This endless band prints the month on a self-inking date stamp, as three-letter names at least 3 mm high, with water-based ink. Measured from the wheel axis, it runs round a drum with eight flats at 5.18 mm, each with a seat 3 mm wide and 0.4 mm deep, and over a bar whose face lies at 15.12 mm, is 4.1 mm wide with R0.6 edges and has a channel 2.6 mm wide and 0.4 mm deep; seats and channel have 45° flanks. The printing face must stand at 17.27 mm and takes about 11 N, the room along the axis is 6.95 mm, and the band itself has to hold the chosen month against jolts; 500,000 a year.

Nitrile rubber of 70 Shore A suits the ink and prints evenly. A softer band would stretch further and could let the wheel swing on to the next month.

Twelve stiff blocks, 3.9 mm long and 1.45 mm thick, are joined by 0.5 mm webs, so the band bends between the blocks and one lies flat on the bar. A lug behind each, 2.4 × 0.4 mm, is driven by the drum and drops into the bar's channel. The loop measures 54 mm when fitted and is moulded shorter by a factor of 1.05, so its tension holds the lug there.

The type is mirrored and stands 0.7 mm high, which brings the printing face 2.15 mm above the band's back. Letters are 3.8 mm high and 1.8 mm wide, so three fit the 6.8 mm width, and 8° shoulders support their 0.35 mm strokes.

The band is vulcanised round a mandrel in engraved mould segments, with the seams between blocks.

The model, in CadQuery:

```python
"""Month band."""

from functools import cache
from math import atan2, degrees, pi, radians, sqrt, tan
import cadquery as cq

FIT = 0.1  # taken off the band's width before the letters are spaced across it
EDGE = 0.3  # broken edges and small lands
PITCH = 4.5
DRUM_TEETH = 8
STRETCH = 1.05  # a band is made this much too short: its tension keeps a lug in the bar's channel
BLOCK_L, BLOCK_H, RELIEF, TYPE_H, TYPE_LINE, TYPE_DRAFT = 3.9, 1.45, 0.7, 3.8, 0.35, 8
LETTER_W = 1.8
WEB = 0.5
LUG_L = 2.4
LUG_H = 0.4
LOOP_R = PITCH / 2 / tan(pi / DRUM_TEETH)  # from the wheel axis to the middle of the web, round the drum
LOOP_TOP = PITCH / 2 + sqrt((3 * PITCH) ** 2 - (LOOP_R - PITCH / 2) ** 2)  # and over the bar
WIDE = 6.8
BAR_R = 0.6
MONTHS = "JAN DEC NOV OCT SEP AUG JUL JUN MAY APR MAR FEB".split()
STROKES = {
    "0": "04 08r 48r 44, 44 40r 00r 04", "A": "00 28 40, 13 33",
    "B": "00 08 48r 44r 04, 04 44r 40r 00", "C": "46 48r 08r 00r 40r 42", "D": "00 08, 08 48r 40r 00", "E": "48 08 00 40, 04 34",
    "F": "48 08 00, 04 34", "G": "46 48r 08r 00r 40r 44 24", "J": "48 40r 00r 02", "L": "08 00 40", "M": "00 08 23 48 40",
    "N": "00 08 40 48", "P": "00 08 48r 44r 04", "R": "00 08 48r 44r 04, 24 40", "S": "46 48r 08r 04r 44r 40r 00r 02",
    "T": "08 48, 28 20", "U": "08 00r 40r 48", "V": "08 20 48", "Y": "08 24 48, 24 20"}


def aimed(shape, at, way):
    """A shape drawn along +x from the origin, put at a point and turned to a direction."""
    return shape.moved(cq.Location(at, cq.Vector(0, 0, 1), degrees(atan2(way.y, way.x))))


@cache
def character(sign, width):
    """One character on sloping shoulders, with its printing face at z = 0."""
    w, h = width - TYPE_LINE, TYPE_H - TYPE_LINE
    radius = 0.4 * w
    top = TYPE_LINE / 2
    foot = top + RELIEF * tan(radians(TYPE_DRAFT))
    section = [(-top, 0), (top, 0), (foot, RELIEF), (-foot, RELIEF)]

    # a quarter turn about the origin, with its middle on +x
    bend = (
        cq.Workplane("XZ")
        .polyline([(radius + x, z) for x, z in section]).close()
        .revolve(90, (0, 0, 0), (0, 1, 0))
        .rotate((0, 0, 0), (0, 0, 1), -45)
        .val()
    )
    cap = cq.Solid.makeCone(top, foot, RELIEF)

    parts, straights, ends = [], [], []
    for stroke in STROKES[sign.replace("O", "0")].split(","):
        corners = stroke.split()
        points = [cq.Vector(w * (int(c[0]) / 4 - 0.5), h * (int(c[1]) / 8 - 0.5)) for c in corners]
        start = points[0]
        for k, point in enumerate(points):
            if "r" in corners[k]:
                back = (points[k - 1] - point).normalized() * radius
                ahead = (points[k + 1] - point).normalized() * radius
                middle = point + back + ahead
                parts.append(aimed(bend, middle, point - middle))
                stop, following = point + back, point + ahead
            else:
                stop = following = point
                if point not in ends:
                    ends.append(point)
            if k and (start, stop) not in straights and (stop, start) not in straights:
                straights.append((start, stop))
            start = following

    for a, b in straights:
        bar = cq.Workplane("YZ").polyline(section).close().extrude((b - a).Length).val()
        parts.append(aimed(bar, a, b - a))

    # round ends and corners, except where a line runs straight on
    for p in ends:
        ways = [
            (q - p).normalized()
            for a, b in straights
            if abs((a - p).Length + (b - p).Length - (a - b).Length) < 1e-6
            for q in (a, b)
            if (q - p).Length > 1e-6
        ]
        if all(u.dot(v) > -0.999 for u in ways for v in ways):
            parts.append(aimed(cap, p, ways[0]))

    relief = cq.Workplane(obj=parts[0].fuse(*parts[1:]).clean())
    return relief.intersect(cq.Workplane("XY").box(PITCH, BLOCK_L, PITCH)).val()


def band_loop():
    """The hinges between the blocks of a free band that hangs on the bar, from there down the front and up the back."""
    top, side = cq.Vector(-PITCH / 2, LOOP_TOP), cq.Vector(-LOOP_R, PITCH / 2)
    front = [top + (side - top) * (k / 3) for k in range(4)]
    front += [cq.Vector(-LOOP_R, -PITCH / 2), cq.Vector(-PITCH / 2, -LOOP_R)]
    return [cq.Vector(way * p.x / STRETCH, LOOP_TOP - (LOOP_TOP - p.y) / STRETCH) for way in (1, -1) for p in front[::way]]


wide = WIDE
words = MONTHS
width = LETTER_W

loop = band_loop()
links = [((a + b) * 0.5, (a - b).normalized()) for a, b in zip(loop[-1:] + loop, loop)]

# the web; the hinges along the straight front and back are no corners
corners = [(p.x, p.y) for p in loop[:1] + loop[3:9] + loop[11:]]
inside = (
    cq.Workplane("YZ")
    .polyline(corners).close()
    .offset2D(-WEB / 2, "intersection")
    .extrude(wide / 2, both=True)
    .edges("|X").fillet(BAR_R)
)
band = (
    cq.Workplane("YZ")
    .polyline(corners).close()
    .offset2D(WEB / 2, "intersection")
    .extrude(wide / 2, both=True)
    .edges("|X").fillet(BAR_R + WEB)
    .cut(inside)
)

# a block with the lug under its back, with flanks of 45 degrees
right = [
    (LUG_L / 2 - LUG_H, -WEB / 2 - LUG_H),
    (LUG_L / 2, -WEB / 2),
    (BLOCK_L / 2, -WEB / 2),
    (BLOCK_L / 2, BLOCK_H - WEB / 2),
]
block = (
    cq.Workplane("YZ")
    .polyline(right + [(-x, y) for x, y in reversed(right)]).close()
    .extrude(wide / 2, both=True)
    .faces("<Z").edges("|X").fillet(EDGE)
)

for (at, way), word in zip(links, words):
    link = block
    step = (wide - FIT) / len(word)
    for k, sign in enumerate(word):
        place = cq.Location(
            cq.Vector((k - (len(word) - 1) / 2) * step, 0, BLOCK_H + RELIEF - WEB / 2), cq.Vector(1, 0, 0), 180
        )
        link = link.union(cq.Workplane(obj=character(sign, width).moved(place)))
    hinge = cq.Location(cq.Vector(0, at.x, at.y), cq.Vector(1, 0, 0), degrees(atan2(way.y, way.x)))
    band = band.union(cq.Workplane(obj=link.val().moved(hinge)))

result = band
```
